- The bracket carries an air cylinder by its nose, behind a sliding fixture that the cylinder pushes and pulls.
- Cylinder: nose M16 x 1.5, 18 mm long, with a nut 6 mm thick and 22 mm across flats; end cover 19 mm square. Its axis is horizontal, 22 mm above the table.
- Table: flat, with two M5 threads 38 mm apart, either side of the axis and in one line square to it.
- Force along the axis: 100 N pushing, 86 N pulling, reversing each cycle.
- The cylinder has no other support.
- Dry indoor use; 20 a year.

The nose is 18 mm long and its nut takes 6, which leaves 12 mm for the bracket. That thickness also sets the footing: 100 N at 22 mm height is 2.2 Nm, and with the screws 6 mm from the edge each is pulled with 2200 / 6 / 2 = 183 N. Two M5 screws carry that easily.

A solid block of 6061, 52 x 12 x 36 mm, is simpler to make than a folded angle and does not flex at a bend. The 16.5 mm hole lets the cylinder settle in line with the fixture before the nut is tightened. It leaves 5.7 mm of metal above.

The screws run down through the full height, 19 mm either side, and clear the nose hole by 8 mm. Their heads stay on top, within reach of a key beside the cylinder. The block is milled from both sides, drilled on edge and anodised.

CAD program (OpenSCAD, mm):

```openscad
// Cylinder bracket.

$fn = 96;

eps = 0.01;

M5_CLEAR = 5.5;
FRAME_HI = 770;
TABLE_T = 16;
TABLE = FRAME_HI + TABLE_T;
NOSE_D = 16;
BASE_LO = 802;
BASE_T = 12;
PUSH_Z = BASE_LO + BASE_T / 2;
PUSH_BRACKET = [52, 12, 36];
PUSH_SCREWS = [-19, 19];

module bracket() {
    w = PUSH_BRACKET[0];
    d = PUSH_BRACKET[1];
    h = PUSH_BRACKET[2];

    difference() {
        translate([-w / 2, -d / 2, 0])
            cube([w, d, h]);

        translate([0, 0, PUSH_Z - TABLE])
            rotate([90, 0, 0])
                cylinder(d = NOSE_D + 0.5, h = d + 2 * eps, center = true);

        for (x = PUSH_SCREWS)
            translate([x, 0, -eps])
                cylinder(d = M5_CLEAR, h = h + 2 * eps);
    }
}

bracket();
```
